On the press end of a machine's front side rail, one bracket holds a belt idler, an end buffer and a housing's top; 200 are needed a year. From the point on the rail's upper inner edge below the idler's axis, the rail is 40 mm wide, slotted for M6 nuts along its middle, and ends 60 mm toward the press; the idler's 15 mm axle, clamped by a 25 mm flange inside, which bears in the plane of that edge, and an M12 nut outside, lies 64 mm up and is drawn 8 mm either way by an M6 screw from the press end, in a cross thread 8 mm outward, the buffer's M6 stud enters 41 mm up on a face 45 mm toward the machine's middle, and the housing rests at 118.5 mm with an M5 screw 10 mm toward the press and 7.5 mm outward. The belt pulls with 300 N, and a 12.4 kg carriage may hit this buffer and its twin at 1.5 m/s, squeezing them 12 mm.

Three parts need a seat here, so one piece milled from 6061-T6 carries them all. It is an upright 85 mm long and 16 mm thick on a 10 mm base, black anodised.

The carriage brings 12.4 x 1.5² / 2 = 14 J. Two buffers squeezed by 12 mm then push with 14 / 0.012 = 1170 N each, if their force rises evenly. The upright lies lengthwise to that push, so its foot sees only about 2 MPa. The base is 124 mm long and puts its two M6 screws beyond the upright's ends, where a key reaches them until the buffer is on. The screw near the buffer holds 1170 x 41 / 115 = 420 N against tipping.

The axle slides in a slot 15.2 mm high and 31.2 mm long, which gives the 16 mm of travel. The tension screw's 6.6 mm hole runs into it through the middle of the thickness, with 4.7 mm of metal on either side.

CAD program (CadQuery, mm):

```python
"""Front pedestal."""

import math
import cadquery as cq

CLEAR = {3: 3.4, 4: 4.5, 5: 5.5, 6: 6.6, 8: 9, 10: 11}
PITCH = {3: 0.5, 4: 0.7, 5: 0.8, 6: 1, 8: 1.25, 10: 1.5, 12: 1.75}
TAP_ROOM = 3  # pitches that a blind hole is drilled deeper than its thread
GRID = 40
FRAME_D = 1320
DECK_Z = 850
FACE_Y = FRAME_D / 2
INNER_Y = FACE_Y - GRID
RAIL_Z = DECK_Z + 2 * GRID
SKIN_T = 1.5
HOUSING_H = 200
HOUSING_OUT = 20
HOUSING_IN = 85
TOP_Z = DECK_Z + HOUSING_H
TOP_SCREW_X, TOP_SCREW_Y = 760, FACE_Y + (HOUSING_OUT - HOUSING_IN) / 2
PULLEY_X = 750
SHAFT_Z = 994
AXLE_SHANK = 15
STOP_X = 705
BUFFER_Z = 971
PEDESTAL_T, PEDESTAL_TO, PEDESTAL_BASE, PEDESTAL_BASE_T, PEDESTAL_SCREWS, IDLER_SLIDE = 16, 790, (686, 810), 10, (695, 800), 16
BUFFER_TAP = 13
TOP_SCREW_TAP = 11
X, Z = cq.Vector(1, 0, 0), cq.Vector(0, 0, 1)


def tap(point, way, d, depth, tip=118):
    """Blind thread; the tap drill runs on below it, and ends in its point."""
    core, deep = round(d - PITCH[d], 1), depth + TAP_ROOM * PITCH[d]
    hole = turned((0, 0), (d, 0), (d, depth), (core, depth), (core, deep), (0, deep + core / 2 / math.tan(math.radians(tip / 2))))
    return cq.Workplane(obj=hole.val().moved(cq.Location(cq.Plane(origin=point, normal=way))))


def turned(*outline):
    """A solid of revolution about z, from (diameter, z) corners."""
    return (
        cq.Workplane("XZ")
        .polyline([(d / 2, z) for d, z in outline])
        .close()
        .revolve(360, (0, 0, 0), (0, 1, 0))
    )


def make_rear_pedestal():
    """The origin lies under the idler's axis, on the side rail's upper inner edge."""
    high, axis = TOP_Z - SKIN_T - RAIL_Z, SHAFT_Z - RAIL_Z
    base = (
        cq.Workplane("XY", origin=(PEDESTAL_BASE[0] - PULLEY_X, 0, 0))
        .box(PEDESTAL_BASE[1] - PEDESTAL_BASE[0], GRID - 2, PEDESTAL_BASE_T, centered=False)
    )
    web = (
        cq.Workplane("XY", origin=(STOP_X - PULLEY_X, 0, 0))
        .box(PEDESTAL_TO - STOP_X, PEDESTAL_T, high, centered=False)
    )
    slide = (
        cq.Workplane("XZ", origin=(0, 0, axis))
        .slot2D(IDLER_SLIDE + AXLE_SHANK + 0.2, AXLE_SHANK + 0.2)
        .extrude(-PEDESTAL_T)
    )
    screws = (
        cq.Workplane("XY")
        .pushPoints([(x - PULLEY_X, GRID / 2) for x in PEDESTAL_SCREWS])
        .circle(CLEAR[6] / 2)
        .extrude(PEDESTAL_BASE_T)
    )
    tension_screw = (
        cq.Workplane("YZ", origin=(0, PEDESTAL_T / 2, axis))
        .circle(CLEAR[6] / 2)
        .extrude(PEDESTAL_TO - PULLEY_X)
    )
    return (
        base.union(web)
        .cut(slide)
        .cut(screws)
        .cut(tension_screw)
        .cut(tap((STOP_X - PULLEY_X, PEDESTAL_T / 2, BUFFER_Z - RAIL_Z), X, 6, BUFFER_TAP, 140))  # buffer
        .cut(tap((TOP_SCREW_X - PULLEY_X, TOP_SCREW_Y - INNER_Y, high), -Z, 5, TOP_SCREW_TAP))  # housing
    )


result = make_rear_pedestal().mirror("XZ")
```
